This part carries the two charging pads at the back of a delivery robot and keeps them apart electrically.

Take the middle of its mounting face as datum, x across, y up, z to the rear. The face sits on a steel bracket with M3 threads at x ±22, y 0, and an opening 30 wide and 38 high in the middle. The copper pads are 30 × 12 × 5 mm, centred at y +11 and −11, with M3 threads at x ±8. Their backs must lie at z 15.5. The pads' screws come from the front through the bracket's opening and also hold the cable lugs, so they are live.

The charger presses on each pad with up to 20 N and feeds 5 A at about 26 V. A poor contact can get hot, so the part must not feed a flame. We need 3,000 a year.

Two live pads have to stand 15.5 mm off a steel bracket. A solid block that deep would sink and cool slowly in a mould, so I use a 2.5 mm base plate with four posts of 8.5 mm diameter, one under each pad thread. The plate is 54 × 38 mm and covers the bracket's opening.

The material is PBT with 30% glass, grade V0: it insulates, stays stiff when warm and puts itself out. Injection moulding gives posts and holes in one shot.

The 20 N on a pad is 10 N a post, about 0.3 MPa, so the posts are sized by the screw and the wall round it. Each has a 3.4 mm hole right through for its M3 screw. Two more at x ±22 fix the block, outside the pads, where a driver reaches them. The two cable lugs are clamped against the plastic, which creeps by some hundredths of a millimetre when warm. A screw alone springs back by less than 0.02 mm: it would slacken, and the joint could get hot at 5 A. So each of these two screws has a conical spring washer for M3, 7 mm across and 0.6 mm thick, between its head and the lug; it follows by about 0.1 mm and keeps the joint tight. The washer is live too, and stays 15 − 8 − 3.5 = 3.5 mm from the steel edge of the opening. With a lug 0.8 mm thick, an M3 × 20 screw still has 20 − 15.5 − 0.8 − 0.6 = 3.1 mm of thread in the pad, about its own diameter. Outer faces have 1° of draft and the holes 0.6°, all along z, so the mould needs no slides.

CAD program (FreeCAD, mm):

```python
"""Contact block. Holds the charging pads off their bracket; Z points to the rear."""

import math
import FreeCAD as App
import Part
from FreeCAD import Vector


def tan(angle):
    return math.tan(math.radians(angle))


def both(*spots):
    """Each spot at +x and again at -x."""
    return [(side * x, *rest) for side in (1, -1) for x, *rest in spots]


UP = Vector(0, 0, 1)
THIN = 2.5
DRAFT = 1
LEAST_DRAFT = 0.6
CLEAR = {3: 3.4, 3.5: 3.9, 4: 4.5, 6: 6.6, 8: 9}
BASE_R = 245
PAD_PITCH = 16
PAD_Z = (103, 81)
DOCK_Y = 224.5
BLOCK_PITCH = 44
BLOCK_H = 38
PAD_T = 5


def peg(at, way, d, length, draft=0):
    """A round body of diameter d at its start, which widens along way by the draft."""
    if draft:
        return Part.makeCone(d / 2, d / 2 + length * tan(draft), length, Vector(*at), way)
    return Part.makeCylinder(d / 2, length, Vector(*at), way)


def rounded_rectangle(width, height, r, z):
    """A wire centred on the Z axis, at height z."""
    x, y = width / 2 - r, height / 2 - r
    corners = [(x, -y, -90), (x, y, 0), (-x, y, 90), (-x, -y, 180)]
    arcs = [Part.makeCircle(r, Vector(cx, cy, z), UP, a, a + 90) for cx, cy, a in corners]
    edges = []
    for arc, following in zip(arcs, arcs[1:] + arcs[:1]):
        edges += [arc, Part.makeLine(arc.Vertexes[-1].Point, following.Vertexes[0].Point)]
    return Part.Wire(edges)


PAD_SCREWS = [(x, z) for z in PAD_Z for x in (PAD_PITCH / 2, -PAD_PITCH / 2)]

posts = [(x, z - sum(PAD_Z) / 2) for x, z in PAD_SCREWS]  # the two screws with cable lugs have conical spring washers, as the plastic creeps

inset = THIN * tan(DRAFT)
insulator = Part.makeLoft([
    rounded_rectangle(BLOCK_PITCH + 10, BLOCK_H, 4, 0),
    rounded_rectangle(BLOCK_PITCH + 10 - 2 * inset, BLOCK_H - 2 * inset, 4 - inset, THIN),
], True, True)
insulator = insulator.multiFuse(
    [peg((x, y, 0), UP, 2 * 4.25, BASE_R - PAD_T - DOCK_Y, -DRAFT) for x, y in posts]
).removeSplitter()
for x, y in posts + both((BLOCK_PITCH / 2, 0)):
    insulator = insulator.cut(peg((x, y, 0), UP, CLEAR[3], 20, LEAST_DRAFT))

result = insulator
Part.show(result)
```
